Left front post, 1,860 mm high, of an indoor switchgear cell. x runs from the cell's left side, y back from its front, z up from the floor.

- Two hand drives: centred at x 57, z 990 and 1,370. Each needs a 42 x 104 opening and four M8 on 70 x 120. The worst push is 250 N backwards at z 1,050.
- Next cell: touches at x 0; M10 bolts at y 25, z 200, 1,050 and 1,700.
- Sill (z 0-96) and header (z 1,780-1,860): flush in front, starting at x 42.5. A 2 mm corner plate behind the face joins each to the post, with four 4.8 rivets in the post.
- Side members: 2 mm webs at x 2-4 run forward to y 5, at z 0-120, 880-930, 1,420-1,470 and 1,780-1,860. Inside the post they stop 5 mm short of these heights at top and bottom.
- Door: free edge at x 149, stops at y 24. Its lock cams reach x 156 and grip at y 26. The right post carries the hinges; this one has the same nine M5 holes for them, at x 160, which stay empty.
- Tags: two 7 mm holes at x 64 and 84, z 150.

Keep the doorway clear from x 200. Unheated room, 600 a year.

The post must hold two drives, frame the door's free edge and close flat against the next cell. One section does all three: 2 mm galvanised DX51D, turret punched and folded, with no press tool to pay off at 600 a year.

The face is 145 mm wide, 4 mm short of the door. The sheet then steps back 24 mm to a 23 mm rebate, which stops the door and gives the cams 12 mm of lap. A 32 mm lip stiffens the back edge.

As a beam between the lowest and highest side members, the post sees 250 x 990 x 770 / 1,760 = 108,000 N·mm. On about 4,200 mm³ through a slot that is 26 N/mm², against 140 taken as the yield; DX51D has no guaranteed one, only a tensile strength from 270. The flat face around the slots is to be tested.

Slits in the rear bend let the side webs lie flat on the side wall. Rivet holes there are countersunk, since proud heads would hold the next cell off.

The model, in build123d:

```python
"""Left post."""

from itertools import pairwise
from math import radians, tan
from build123d import *

WIDTH = 1000
FRAME_H = 1860
HALF = WIDTH / 2
T = 2
BEND_R = 2
SEAM = 0.5  # between edges that butt
EAR = BEND_R + T + 1  # a flat ear or a relief keeps this far from the outside of a bend
RIVET_HOLE = 5
M5_HOLE = 5.5
M8_HOLE = 9
M10_HOLE = 11
SIDES = (-1, 1)
RIGHT = (1, 0, 0)
BACK = (0, 1, 0)
UP = (0, 0, 1)
POST_FACE, POST_STRIP, REVEAL, REBATE = 145, 42, 24, 23
POST_D, LIP = 50, 32
SILL_H, HEADER_H = 96, 80
HEADER_Z = FRAME_H - HEADER_H
MARGIN = 15  # rivet to edge
CORNER_COLUMNS = (MARGIN, 55, 115)
DRIVE_X, DRIVE_Z, DRIVE_SLOT, DRIVE_BOLTS = 57, (990, 1370), (42, 104), (70, 120)  # hand drives, four M8 each
TAG_X = 74
TAG_Z = 150
TAG_PITCH = 20
ROW_Z = (200, 1050, 1700)  # M10 bolts to the next cell
BASE_H = 120
SIDE_RAIL_H = 50
SIDE_RAIL_Z = (880, 1420)
SIDE_MEMBERS = [(0, BASE_H), *[(z, SIDE_RAIL_H) for z in SIDE_RAIL_Z], (HEADER_Z, HEADER_H)]  # lower edge and height
SIDE_RIVET_PITCH = 18
SINK_D, SINK_ANGLE = 9.5, 120  # the side rivets lie flush, so that cells close up in a row
SINK_H = SINK_D / 2 / tan(radians(SINK_ANGLE / 2))  # to the cone's point
PIN_IN = 9
LEAF_STUD_X = 2
LEAF_PITCH = 30
DOOR_GAP = 4
DOOR_Z = (HEADER_Z + SILL_H) / 2
DOOR_HINGES = (-690, 0, 690)
ON = (Align.CENTER, Align.CENTER, Align.MIN)


class Folded(BaseSketchObject):
    """Section of a folded sheet, t thick with inside radius r: the metal lies left of the path."""

    def __init__(self, *path, t=T, r=BEND_R):
        near = [Vector(p) for p in path]
        lefts = [Vector(UP).cross(b - a).normalized() for a, b in pairwise(near)]
        turns = list(zip(lefts[:1] + lefts, lefts + lefts[-1:]))
        far = [p + (a + b) * t / (1 + a.dot(b)) for p, (a, b) in zip(near, turns)]
        radii = [r + t if a.cross(b).Z > 0 else r for a, b in turns[1:-1]]
        face = Face(Wire.make_polygon(near + far[::-1]))
        for corner, radius in zip(near[1:-1] + far[1:-1], radii + [2 * r + t - other for other in radii]):
            face = face.fillet_2d(radius, [face.vertices().sort_by_distance(corner)[0]])
        super().__init__(face)


def facing(axis, points):
    return [Plane(p, z_dir=axis).location for p in points]


def holes(d, axis, points):
    """Round holes through the one wall that each point lies on."""
    with Locations(*facing(axis, points)):
        Cylinder(d / 2, 4 * T, mode=Mode.SUBTRACT)


def block(xs, ys, zs, mode=Mode.ADD):
    with Locations((min(xs), min(ys), min(zs))):
        Box(*[abs(b - a) for a, b in (xs, ys, zs)], align=Align.MIN, mode=mode)


def notch(xs, ys, zs):
    block(xs, ys, zs, Mode.SUBTRACT)


def corner_rivets(height):
    """Rivets of a front corner, from the cell's corner: those in the post, and those in the sill or header."""
    rows = (MARGIN, height - MARGIN)
    in_post = [(MARGIN, z) for z in rows] + [(x, height + MARGIN) for x in CORNER_COLUMNS[1:]]
    return in_post, [(x, z) for x in CORNER_COLUMNS[1:] for z in rows]


def side_rivets(height):
    """Rivets at one end of a side member: across the post's side wall, and up from the member's lower edge."""
    rows = (MARGIN, height - MARGIN) if height > SIDE_RAIL_H else (height / 2,)
    return [((POST_D + s * SIDE_RIVET_PITCH) / 2, z) for s in SIDES for z in rows]


SIDE_RIVETS = [(y, low + z) for low, height in SIDE_MEMBERS for y, z in side_rivets(height)]


def side_joints(lip_y):
    """In a post's side wall: slits beside the lip for the side members, their countersunk holes, and the holes to the next cell."""
    for low, height in SIDE_MEMBERS:
        notch((0, EAR), (lip_y - EAR, lip_y + EAR), (low, low + height))
    seats = [(0, y, z) for y, z in SIDE_RIVETS]
    holes(RIVET_HOLE, RIGHT, seats)
    with Locations(*facing(RIGHT, seats)):
        Cone(SINK_D / 2, 0, SINK_H, align=ON, mode=Mode.SUBTRACT)
    holes(M10_HOLE, RIGHT, [(0, POST_D / 2, z) for z in ROW_Z])


def front_post():
    hinge_x = POST_FACE + DOOR_GAP + PIN_IN + LEAF_STUD_X
    with BuildPart() as post:
        with BuildSketch():
            Folded((LIP, POST_D), (0, POST_D), (0, 0), (POST_FACE, 0), (POST_FACE, REVEAL), (POST_FACE + REBATE, REVEAL))
        extrude(amount=FRAME_H)
        for zs in ((0, SILL_H + SEAM), (HEADER_Z - SEAM, FRAME_H)):  # sill and header lie flush in these
            notch((POST_STRIP, HALF), (0, POST_D), zs)
        holes(RIVET_HOLE, BACK, [(x, 0, z) for x, z in corner_rivets(SILL_H)[0]])
        holes(RIVET_HOLE, BACK, [(x, 0, FRAME_H - z) for x, z in corner_rivets(HEADER_H)[0]])
        holes(M5_HOLE, BACK, [(hinge_x, REVEAL, DOOR_Z + z + k * LEAF_PITCH) for z in DOOR_HINGES for k in (-1, 0, 1)])
        side_joints(POST_D)
    return post.part


with BuildPart() as post:
    add(front_post())
    with BuildSketch(Plane.XZ), Locations(*[(DRIVE_X, z) for z in DRIVE_Z]):
        RectangleRounded(*DRIVE_SLOT, 5)
        with GridLocations(*DRIVE_BOLTS, 2, 2):
            Circle(M8_HOLE / 2)
    extrude(amount=-T, mode=Mode.SUBTRACT)
    holes(7, BACK, [(TAG_X + s * TAG_PITCH / 2, 0, TAG_Z) for s in SIDES])

result = post.part
```
